This shaft takes a gearmotor's torque into a two-path gear case. Datum is the inner face of the case's lid, measured towards the motor.

- Lid: ball bearing, 12 mm bore, 8 mm wide, sunk behind the datum; inner ring 17 mm outside.
- 0.1 to 16.1 mm: an 18-tooth idler gear, module 2, 42 mm from the shaft's axis. The shaft drives it at 24:18, with about 250 N at the teeth.
- 22.5 to 36.5 mm: a one-way clutch, 20 mm bore, press fit, which takes up to 34 N·m.
- From 36.7 mm: the motor's hollow shaft, 15 mm bore, 38 mm deep, with a 5 mm keyway.

The torque starts and stops with every stroke, about 28,000 strokes a year. Grease lubricated. We need 60 a year.

The ratio and centre distance call for 24 teeth of module 2. Cutting them on the shaft itself saves a second key and keeps them true to the bearing seats. The blank is turned from 16MnCr5 bar, the teeth are hobbed, then it is case-hardened and the seats are ground. The teeth want a hard surface; a tough core suits the repeated starts.

The diameters let everything slide on from its own end: 15 mm for the motor, 20 for the one-way clutch, a 26 mm shoulder to seat it, the 52 mm pinion, a 16 mm collar that touches only the bearing's inner ring, and 12 mm for the bearing.

The motor end is weakest. Even counting only the 12 mm left under the keyseat, 34 N·m gives 100 MPa in torsion. The 20 mm key bears on 15 × 2 mm: 34,000 / 7.5 / 30 = 151 MPa. The pinion is 15 mm wide, 1 mm clear of the lid.

The part in FreeCAD (millimetres):

```python
"""Pinion shaft, along z. The inner face of the case's lid lies at z = 128, and the motor is towards -z."""

import FreeCAD as App
import Part
from FreeCAD import Vector
from math import acos, cos, degrees, pi, radians, sin, tan

KEYS = {5: (5, 3), 6: (6, 3.5), 8: (7, 4)}  # DIN 6885, by width: height, depth in the shaft
B6001 = (12, 17.1, 28, 8)
PRESS = 0.03
BEARING_FIT = 0.01
SIDES = (-1, 1)  # the two flanks of a tooth gap
MODULE = 2
BACKLASH = 0.12
PINION_TEETH = 24
CASE_Z = 82
CASE_H = 46
CASE_TOP = CASE_Z + CASE_H
FREEWHEEL = (20, 47, 14)
LOW_GEAR_Z = 91.5
HIGH_GEAR_Z = 112
HIGH_GEAR_W = 15
GEAR_SHAFT_D = 15
PLUG_IN_Z = 58
PINION_KEY = (5, 20, 72)
PLUG_IN_D = GEAR_SHAFT_D - 0.02
AXIS = Vector(0, 0, 1)


def polar(r, angle):
    return r * cos(radians(angle)), r * sin(radians(angle))


def spun(corners):
    """A revolve about z of corners (radius, z)."""
    points = [Vector(r, 0, z) for r, z in corners]
    profile = Part.Face(Part.makePolygon(points + points[:1]))
    return profile.revolve(Vector(0, 0, 0), AXIS, 360)


def shaft(start, *steps, edge=0.5):
    """A stepped round from z = start, each step (diameter, z at its end). Edges are chamfered."""
    sizes, corners = [0, *(d for d, _ in steps), 0], [(0, start)]
    for k, (d, end) in enumerate(steps, 1):
        low, high = (edge if d - sizes[j] > 2 * edge else 0 for j in (k - 1, k + 1))
        corners += [(d / 2 - low, start), (d / 2, start + low), (d / 2, end - high), (d / 2 - high, end)]
        start = end
    return spun(list(dict.fromkeys([*corners, (0, start)])))


def keyseat(d, width, length, middle):
    """The cutter of a round-ended keyseat on the +x side."""
    x, r = d / 2 - KEYS[width][1], width / 2
    low, high = middle - length / 2, middle + length / 2
    a, b = Vector(x, -r, low + r), Vector(x, r, low + r)
    c, e = Vector(x, r, high - r), Vector(x, -r, high - r)
    slot = Part.Wire([
        Part.Arc(a, Vector(x, 0, low), b).toShape(),
        Part.LineSegment(b, c).toShape(),
        Part.Arc(c, Vector(x, 0, high), e).toShape(),
        Part.LineSegment(e, a).toShape(),
    ])
    return Part.Face(slot).extrude(Vector(d / 2 + 1 - x, 0, 0))


def gear_gaps(teeth, z0, z1):
    """The cutters of involute gaps, 20 degrees, for a turned blank; a tooth stands on +x."""
    pitch = MODULE * teeth / 2
    base, root, tip = pitch * cos(radians(20)), pitch - 1.25 * MODULE, pitch + MODULE + 0.3
    involute = lambda r: tan(acos(min(base / r, 1))) - acos(min(base / r, 1))
    half = lambda r: degrees((pi * MODULE / 2 + BACKLASH) / (2 * pitch) + involute(r) - involute(pitch))
    foot = max(base, root)
    flank = [polar(r, half(r)) for r in (foot + (tip - foot) * f for f in (0, 0.15, 0.4, 0.7, 1))]
    heel = polar(root, half(root))
    edges, heels, tips = [], [], []
    for side in SIDES:
        points = [Vector(x, side * y, z0) for x, y in flank]
        curve = Part.BSplineCurve()
        curve.interpolate(points)
        edges.append(curve.toShape())
        heels.append(Vector(heel[0], side * heel[1], z0))
        tips.append(points[-1])
        if foot > root:
            edges.append(Part.LineSegment(heels[-1], points[0]).toShape())
    edges.append(Part.Arc(heels[0], Vector(root, 0, z0), heels[1]).toShape())
    edges.append(Part.Arc(tips[0], Vector(tip, 0, z0), tips[1]).toShape())
    gap = Part.Face(Part.Wire(Part.sortEdges(edges)[0])).extrude(Vector(0, 0, z1 - z0))
    return [gap.rotated(Vector(0, 0, 0), AXIS, (k + 0.5) * 360 / teeth) for k in range(teeth)]


def gear_blank(teeth):
    return MODULE * (teeth + 2)


def make_pinion_shaft():
    piece = shaft(PLUG_IN_Z, (PLUG_IN_D, LOW_GEAR_Z - 0.2), (FREEWHEEL[0] + PRESS, LOW_GEAR_Z + FREEWHEEL[2]), (26, HIGH_GEAR_Z),
                  (gear_blank(PINION_TEETH), HIGH_GEAR_Z + HIGH_GEAR_W), (16, CASE_TOP), (B6001[0] + BEARING_FIT, CASE_TOP + B6001[3]), edge=0.4)
    # The seam of the round faces goes into a tooth gap, away from the keyseat
    piece = piece.rotated(Vector(0, 0, 0), AXIS, 180 + 180 / PINION_TEETH)
    piece = piece.cut(gear_gaps(PINION_TEETH, HIGH_GEAR_Z, HIGH_GEAR_Z + HIGH_GEAR_W))
    return piece.cut(keyseat(GEAR_SHAFT_D, *PINION_KEY))


result = make_pinion_shaft()
Part.show(result)
```
